Each of a quadcopter's four motors sits on one of these, clamped between two flat plates that reach about 27 mm from the craft's centre. Taking x along the arm from that centre, M2 screws pass through at (17.9, 2.5) and (23.5, 0), the motor's axis is at x = 70 with four M2 screws on a 12 mm circle at 45 degrees to the arm, and its shaft end with a clip 3.8 mm across needs a free hole below; the rotor is 19 mm across, and a soft bumper must find a hold beyond it. The arm lies 37 degrees off the craft's cross axis, its neighbours are mirror images that meet it at the two centre planes, a crash puts 60 N on the motor up or down, mass is critical, and 12,000 are needed a year.

Bending decides this piece. At the screw hole at x = 23.5 the arm is 8.1 mm wide, less 2.2 for the hole. With 3.5 mm of thickness, 60 N at 46.5 mm gives about 230 MPa, which carbon twill carries with a factor of about two. Aluminium would weigh 1.8 times as much.

I rout it from flat sheet with plain holes and no countersinks. Both faces are alike, so the mirrored corners take the same piece turned over, and one program makes all 12,000.

The stem is 7 mm wide. The root spreads into two flats that stop 0.05 mm short of the centre planes, so four roots butt together and can hardly twist. Round the motor's screws the outline swells in lobes of 2.5 mm radius, and a 4.5 mm hole clears the clip. The tip narrows to 5 mm and runs 11.8 mm past the motor's axis, so it meets an obstacle before the rotor does and gives the bumper its hold.

The model, in FreeCAD:

```python
"""Arm. Along x from the craft's centre. Turned over, it serves the other diagonal."""

import math
import FreeCAD as App
import Part
from FreeCAD import Vector

WHEELBASE = 140
ARM_ANGLE = 37  # from the cross axis
ARM_L = WHEELBASE / 2
ARM_T = 3.5
CORNERS = [(1, 1), (-1, 1), (-1, -1), (1, -1)]  # rear left, rear right, front right, front left
M2_CLEAR = 2.2
STACK = 25.5  # the 25.5 x 25.5 M2 pattern of flight boards and video units
CLAMP_R = 23.5  # an arm's outer clamp screw
ARM_W = 7
ARM_TIP_W, ARM_TIP_L = 5, 11.8
ROOT_GAP = 0.05  # each root stops this short of the centre planes
ROOT_IN, ROOT_SIDE, ROOT_END = 4, 13, 12
MOTOR_PCD = 12  # four M2 on a 12 mm circle, the face of a 1505 motor
MOTOR_HOLE = MOTOR_PCD / 2 * math.cos(math.radians(45))
PAD_LOBE_R, CLIP_HOLE = 2.5, 4.5


def polar(r, angle):
    return r * math.cos(math.radians(angle)), r * math.sin(math.radians(angle))


def four(x, y):
    return [(sx * x, sy * y) for sx, sy in CORNERS]


def outline(corners):
    """A face through corners (x, y, radius)."""
    points = [Vector(x, y, 0) for x, y, r in corners]
    arcs, ends = [], []
    for i, (x, y, r) in enumerate(corners):
        point = points[i]
        if r == 0:
            arcs.append(None)
            ends.append((point, point))
            continue
        back = (points[i - 1] - point).normalize()
        ahead = (points[(i + 1) % len(points)] - point).normalize()
        angle = back.getAngle(ahead) / 2
        start = point + back * (r / math.tan(angle))
        end = point + ahead * (r / math.tan(angle))
        middle = point + (back + ahead).normalize() * (r / math.sin(angle) - r)
        arcs.append(Part.Arc(start, middle, end).toShape())
        ends.append((start, end))
    edges = []
    for i, arc in enumerate(arcs):
        edges.append(Part.LineSegment(ends[i - 1][1], ends[i][0]).toShape())
        if arc:
            edges.append(arc)
    return Part.Face(Part.Wire(edges))


STACK_HOLES = four(STACK / 2, STACK / 2)
MOTOR_HOLES = four(MOTOR_HOLE, MOTOR_HOLE)


def along_arm(x, y):
    """A place of the rear left quarter, measured along and across its arm."""
    return polar(math.hypot(x, y), math.degrees(math.atan2(y, x)) - ARM_ANGLE)


half, tip = ARM_W / 2, ARM_TIP_W / 2
edge = [(CLAMP_R + 3, half, 5), (ARM_L - 9, half, 3), (ARM_L - 6.5, 5.5, 0), (ARM_L - 3, 5.5, 0), (ARM_L, 5, 0), (ARM_L + 3, 5.5, 0),
        (ARM_L + 6, 5, 0), (ARM_L + 7.4, tip, 1.2), (ARM_L + ARM_TIP_L, tip, 1.5)]
root = [(*along_arm(ROOT_GAP, ROOT_END), 0.5), (*along_arm(ROOT_GAP, ROOT_IN), 0.5), (*along_arm(ROOT_IN, ROOT_GAP), 0.5), (*along_arm(ROOT_SIDE, ROOT_GAP), 0.5)]
profile = outline([*root, (15, -half, 4), *[(u, -v, r) for u, v, r in edge[1:]], *reversed(edge), (19.5, 6, 3)])
arm = profile.extrude(Vector(0, 0, ARM_T))

# each lobe is turned to keep its seam inside the arm
lobes = []
for x, y in MOTOR_HOLES:
    centre = Vector(ARM_L + x, y, 0)
    lobes.append(Part.makeCylinder(PAD_LOBE_R, ARM_T, centre).rotated(centre, Vector(0, 0, 1), 180))
arm = arm.multiFuse(lobes).removeSplitter()

holes = [Part.makeCylinder(M2_CLEAR / 2, ARM_T, Vector(x, y, 0))
         for x, y in [along_arm(*STACK_HOLES[0]), (CLAMP_R, 0)]]
holes.append(Part.makeCylinder(CLIP_HOLE / 2, ARM_T, Vector(ARM_L, 0, 0)))
holes += [Part.makeCylinder(M2_CLEAR / 2, ARM_T, Vector(ARM_L + x, y, 0)) for x, y in MOTOR_HOLES]

result = arm.cut(holes)
Part.show(result)
```
